The job is the needle that opens and shuts the paint in a spray gun. All distances are behind the sharp inner edge of the nozzle's 1.5 mm bore, which is the seat; the bore runs 2.5 mm forward from it.

- Seal: grips a 3 mm shank from 32 to 36 mm.
- Brass sleeve: slides on from behind; its front face must be located at 56.3 mm. Its bore is 2.500 to 2.510 mm for 5 mm, then 4.2 mm.
- Spring round the tail: 4.4 mm inside.
- Rear stop: at 129.2 mm; the needle must lift 3.7 mm before meeting it.
- Gun's rear face: 118 mm. With the stop off, fingers must be able to pull the needle out.

The spring closes it with 24 N. A hard trigger pull drives the sleeve rearward with 335 N against the stop. Paint and thinner wet the front. Make 50,000 yearly.

Everything is concentric and the front is wet with paint, so this is a slim ground pin in 303 stainless. It is cut from drawn wire; cone, shank, seat and tail are ground with one wheel, which keeps them true to each other.

The cone tapers 10° a side to a 0.6 mm point. Shut, the point reaches through the nozzle's bore; a 3.7 mm lift clears the bore completely, since the cone reaches only 2.6 mm into it.

At 56.3 mm the shank steps down to a shoulder that sets the sleeve's position. The seat behind is 2.524 mm over 5 mm, a force fit, because the trigger pushes the sleeve away from the shoulder. The 2.4 mm tail lets the sleeve slip freely up to its seat. The tail ends at 125.5 mm, so 7.5 mm stands out to be gripped. Over its 64 mm it buckles at about 750 N, against 335 N.

CAD program (OpenSCAD, mm):

```openscad
/*
Needle. The sleeve slips over its tail, and is pressed on a short seat up to the shoulder that times the paint.

z = 0 is the needle's point, 2.55 mm ahead of the nozzle's seat, and z runs rearward.
NEEDLE_END and the names in _X are stations behind the trigger's pivot, which lies 62.5 mm behind the seat.
*/

$fn = 96;

SLEEVE_PRESS = 0.024;
PLAY = 0.1;  // of sliding fits
PIVOT_Z = 25;
FACE_X = -54.5;
ORIFICE = 1.5;
TIP_L = 10.5;
THROAT_L = 2.5;
NEEDLE_D = 3;
SLEEVE_D = 7.5;
SLEEVE_EDGE = 0.5;
NEEDLE_POINT = 0.6;
NEEDLE_TAPER = 10;
NEEDLE_TAIL = 2.4;
NEEDLE_END = 63;  // with the rear stop off, the tail stands out to be gripped
SLEEVE_BORE = 2.5;
SLEEVE_GRIP = 5;
SHEET = 1.5;
EAR_R = 5.5;
TRIGGER_LEAN = 8;
AIR_LEAD = 2.2;

// Where the inside of the trigger's web, or a plane off behind it, crosses height z.
function web_x(z, pulled, off = 0) =
    let (lean = TRIGGER_LEAN - pulled)
    (SHEET + off - EAR_R - (PIVOT_Z - z) * sin(lean)) / cos(lean);

SLEEVE_FACE = (SLEEVE_D - PLAY) / 2 - SLEEVE_EDGE;
SLEEVE_X = round(web_x(SLEEVE_FACE, AIR_LEAD) * 100) / 100;
NEEDLE_X = FACE_X - TIP_L + THROAT_L - (ORIFICE - NEEDLE_POINT) / 2 / tan(NEEDLE_TAPER);
NEEDLE_L = NEEDLE_END - NEEDLE_X;
NEEDLE_STEP = SLEEVE_X - NEEDLE_X;
NEEDLE_SEAT = SLEEVE_BORE + SLEEVE_PRESS;

// [diameter, z]
NEEDLE_OUT = [
    [NEEDLE_POINT, 0],
    [NEEDLE_D, (NEEDLE_D - NEEDLE_POINT) / 2 / tan(NEEDLE_TAPER)],
    [NEEDLE_D, NEEDLE_STEP],
    [NEEDLE_SEAT, NEEDLE_STEP],
    [NEEDLE_SEAT, NEEDLE_STEP + SLEEVE_GRIP],
    [NEEDLE_TAIL, NEEDLE_STEP + SLEEVE_GRIP + 0.5],
    [NEEDLE_TAIL, NEEDLE_L - 0.2],
    [NEEDLE_TAIL - 0.4, NEEDLE_L]
];

module needle() {
    rotate_extrude()
        polygon([[0, 0], for (p = NEEDLE_OUT) [p[0] / 2, p[1]], [0, NEEDLE_L]]);
}

needle();
```
